The outer shell of a 7 kW servo motor holds the stator, sheds its heat to still air at 40 °C and joins two end brackets. Datum: motor axis, y up; front face z = 0, rear face z = −176.

- Steel stator stack: 165 mm diameter, z = −18 to −168. It must not turn at 100 N m with the joint at 105 °C.
- Bracket spigots, 5.8 mm long: 162.92 mm in front, 165.92 mm behind, each carrying a 1.5 mm O-ring.
- At each end: four M8 screws reaching up to 19 mm in, at (−46, 78) and its quarter turns, and a 6 mm dowel reaching 7 mm in at (46, 78).
- M12 mounting bolts ahead of the frame at (±70.7, ±70.7), tightened from behind with a 25 mm socket.
- Nothing outside a 176 mm square.
- The connector box overhangs the rear 33.7 mm of the top, across x = ±29.5, with its underside at y = 87.6.
- Two M8 eyebolts near the top lift the 32 kg motor.
- Coolant spray; 6,000 a year.

Every outside feature but the eyebolts' holes can run the full length, so I extrude it in 6063-T6, saw it and bore it through in one chucking. The corners are channels with walls 57.5 mm from the axis, which leaves 13.2 mm round each bolt's axis for the socket. The lugs between them take the M8 threads, 21 mm deep. Narrow grooves above and below, and wider ones at the sides, add cooling surface.

The seat is bored to 164.75 mm and shrunk on the stack. Of the 0.25 mm interference about 0.1 is left at 105 °C: 42 MPa in the 4.1 mm wall, 2.1 MPa on the stack, and about 2,000 N m at a friction of 0.15. A shoulder at z = −18 sets the stack's place.

Each pilot bore has a step at its mouth for the O-ring. The shrink widens these bores, by 0.08 mm in front and 0.16 mm behind. The model draws them as it leaves them, at 163 and 166 mm, so they must be cut to 162.92 and 165.84 mm; cut as drawn, they would give the spigots 0.16 and 0.24 mm of play instead of 0.08 mm. The dowel holes are 6.2 mm. The eyebolts screw into the upper channels' walls, one near each end and on opposite sides, with 13.6 mm of thread. There they bar the socket's way to the upper two M12 bolts, so they come out once the lower two are tight.

The model, in build123d:

```python
"""Frame. z = 0 is its front face; FRAME_Z, STACK_FRONT_Z and STACK_REAR_Z are measured from the mounting flange's face, 20 mm ahead of it."""

from math import hypot, radians, tan
from build123d import *

LEAD_IN, EDGE_BREAK = 0.5, 0.3
DOWEL_PLAY = 0.2
TAP_DRILL = {2.5: 2.05, 3: 2.5, 4: 3.3, 5: 4.2, 8: 6.8}
DRILL_POINT = 118
GLAND_DEPTH = 1.15
GLAND_WIDTH = 2
FLANGE_T = 18
LAND_T = 2
FRAME_Z, FRAME_L = -(FLANGE_T + LAND_T), 176
BODY, SIDE_PANELS, LUGS, LUG_R = 174, 176, 115, 3  # across the lands, the side panels and each side's two lugs
SHELL_D, CHANNEL_R, RIB_R = 173, 2, 0.5  # the floors of the channels and the fine grooves lie on the shell
GROOVE_W, GROOVE_PITCH, GROOVE_FIRST, GROOVES = 5.5, 8, 12.5, 4  # the underside is like the top
SIDE_GROOVE_W, SIDE_GROOVE_AT = 11, 36
SIDE_GROOVE_FLOORS = 164
EXTRUDED_BORE = 161
FRONT_SPIGOT_D = 163  # as the shrink leaves it; cut to 162.92
REAR_SPIGOT_D = 166  # as the shrink leaves it; cut to 165.84
STATOR_SHRINK = 0.25  # the frame goes on at 140 C; at 105 C in service about 0.1 is left, which holds 2000 N m
TIE_AT = (-46, 78)  # the end screws, repeated at each quarter turn; at 8 kN each, friction holds four times the peak torque
TIE_THREAD, TIE_DRILLED = 21, 24
DOWEL_AT, DOWEL_D, DOWEL_L = (46, 78), 6, 14  # one clocks each bracket
LIFT_Y, LIFT_FROM_END, LIFT_MOUTH = 76.5, 33, 10.5
LIFT_THREAD, LIFT_DRILLED = 13.6, 15.5  # M8 eyebolts to DIN 580 seat on their collars; those to JIS B 1168 take a washer 2 thick
STATOR_D = 165
STATOR_SEAT_D = STATOR_D - STATOR_SHRINK
LAMINATION_T = 0.5
LAMINATIONS = 300
STACK_L = LAMINATION_T * LAMINATIONS
STACK_FRONT_Z = -38
STACK_REAR_Z = STACK_FRONT_Z - STACK_L


def quarters(x, y):
    return [(x, y), (-y, x), (-x, -y), (y, -x)]


def outline(points, plane=Plane.XY):
    """A closed outline through (u, v), or (u, v, corner radius)."""
    area = sum(a[0] * b[1] - a[1] * b[0] for a, b in zip(points, points[1:] + points[:1]))
    with BuildSketch(plane) as sketch:
        Polygon(*[p[:2] for p in (points if area > 0 else points[::-1])], align=None)
        for radius in {p[2] for p in points if len(p) > 2}:
            fillet([sketch.vertices().sort_by_distance((*p[:2], 0))[0] for p in points if p[2:] == (radius,)], radius)
    return sketch.sketch


def half_section(points):
    """A section through (radius, z), to revolve about Z."""
    return outline(points, Plane.XZ)


def blind_hole(d, depth, thread=None, thread_depth=0, mouth=None):
    """A drilled hole with its point, from z = 0 down; a thread is plain at its major diameter."""
    top = thread or d
    mouth = mouth or top + 0.6
    wall = [(top / 2, -thread_depth), (d / 2, -thread_depth)] if thread else []
    with BuildPart() as hole:
        revolve(half_section([(0, 1), (mouth / 2, 1), (mouth / 2, 0), (top / 2, (top - mouth) / 2), *wall, (d / 2, -depth),
                              (0, -depth - d / 2 / tan(radians(DRILL_POINT / 2)))]), Axis.Z)
    return hole.part


def tapped_hole(size, thread_depth, drilled, mouth=None):
    return blind_hole(TAP_DRILL[size], drilled, size, thread_depth, mouth)


def rim_at(part, z):
    """The outline of the part's largest flat face at this level."""
    return part.faces().filter_by(Plane.XY).filter_by_position(Axis.Z, z - 0.01, z + 0.01).sort_by(SortBy.AREA)[-1].outer_wire()


def facing(origin, way):
    """The place of a hole's mouth or a screw's head on a face that looks along way."""
    return Plane(origin, z_dir=way).location


def housing_outline(z, channel_radius):
    """The body's outline: a round shell with a pair of lugs on each side."""
    with BuildSketch(Plane.XY.offset(z)) as sketch:
        RectangleRounded(BODY, LUGS, LUG_R)
        RectangleRounded(LUGS, BODY, LUG_R)
        Circle(SHELL_D / 2)
        fillet([v for v in sketch.vertices() if abs(min(abs(v.X), abs(v.Y)) - LUGS / 2) < 0.01 and hypot(v.X, v.Y) < BODY / 2], channel_radius)
    return sketch.sketch


UP, DOWN = (0, 0, 1), (0, 0, -1)
TIES = quarters(*TIE_AT)
LIFT_HOLES = [((-LUGS / 2, LIFT_Y, -LIFT_FROM_END), (-1, 0, 0)), ((LUGS / 2, LIFT_Y, LIFT_FROM_END - FRAME_L), (1, 0, 0))]


def frame_section():
    with BuildSketch() as section:
        add(housing_outline(0, CHANNEL_R))
        Rectangle(SIDE_PANELS, 2 * SIDE_GROOVE_AT)
        with BuildSketch(mode=Mode.SUBTRACT):
            with Locations(*[(side * (GROOVE_FIRST + k * GROOVE_PITCH), 0) for side in (-1, 1) for k in range(GROOVES)]):
                Rectangle(GROOVE_W, 2 * BODY)
            with Locations((0, SIDE_GROOVE_AT), (0, -SIDE_GROOVE_AT)):
                Rectangle(2 * BODY, SIDE_GROOVE_W)
                Rectangle(SIDE_GROOVE_FLOORS, SIDE_GROOVE_W, mode=Mode.SUBTRACT)
            Circle(SHELL_D / 2, mode=Mode.SUBTRACT)
        fillet([v for v in section.vertices() if max(abs(v.X), abs(v.Y)) > BODY / 2 - 0.001 and min(abs(v.X), abs(v.Y)) < LUGS / 2 - LUG_R - 1], RIB_R)
        Circle(EXTRUDED_BORE / 2, mode=Mode.SUBTRACT)
    return section.sketch


def mouth(r, z, way):
    """The step for an O-ring at the mouth of a pilot bore of radius r, whose face at z looks along way."""
    floor = z - way * GLAND_WIDTH
    return [(r + GLAND_DEPTH + 0.3, z), (r + GLAND_DEPTH, z - way * 0.3), (r + GLAND_DEPTH, floor), (r + 0.3, floor), (r, floor - way * 0.3)]


STATOR_STOP = STACK_FRONT_Z - FRAME_Z
FRAME_REAR_PILOT = [*mouth(REAR_SPIGOT_D / 2, -FRAME_L, -1), (REAR_SPIGOT_D / 2, STACK_REAR_Z - FRAME_Z - LEAD_IN)]
FRAME_SEAT = [(STATOR_SEAT_D / 2, STACK_REAR_Z - FRAME_Z), (STATOR_SEAT_D / 2, STATOR_STOP)]
FRAME_FRONT_PILOT = [*mouth(FRONT_SPIGOT_D / 2, 0, 1), (FRONT_SPIGOT_D / 2, STATOR_STOP)]

with BuildPart() as frame:
    extrude(frame_section(), FRAME_L, dir=DOWN)
    chamfer(rim_at(frame, 0).edges() + rim_at(frame, -FRAME_L).edges(), EDGE_BREAK)
    revolve(half_section([(0, -FRAME_L), *FRAME_REAR_PILOT, *FRAME_SEAT, *FRAME_FRONT_PILOT[::-1], (0, 0)]), Axis.Z, mode=Mode.SUBTRACT)
    for z, way in ((0, UP), (-FRAME_L, DOWN)):
        with Locations(*[facing((*p, z), way) for p in TIES]):
            add(tapped_hole(8, TIE_THREAD, TIE_DRILLED), mode=Mode.SUBTRACT)
        with Locations(facing((*DOWEL_AT, z), way)):
            add(blind_hole(DOWEL_D + DOWEL_PLAY, DOWEL_L / 2 + 1), mode=Mode.SUBTRACT)
    with Locations(*[facing(*hole) for hole in LIFT_HOLES]):
        add(tapped_hole(8, LIFT_THREAD, LIFT_DRILLED, LIFT_MOUTH), mode=Mode.SUBTRACT)

result = frame.part
```
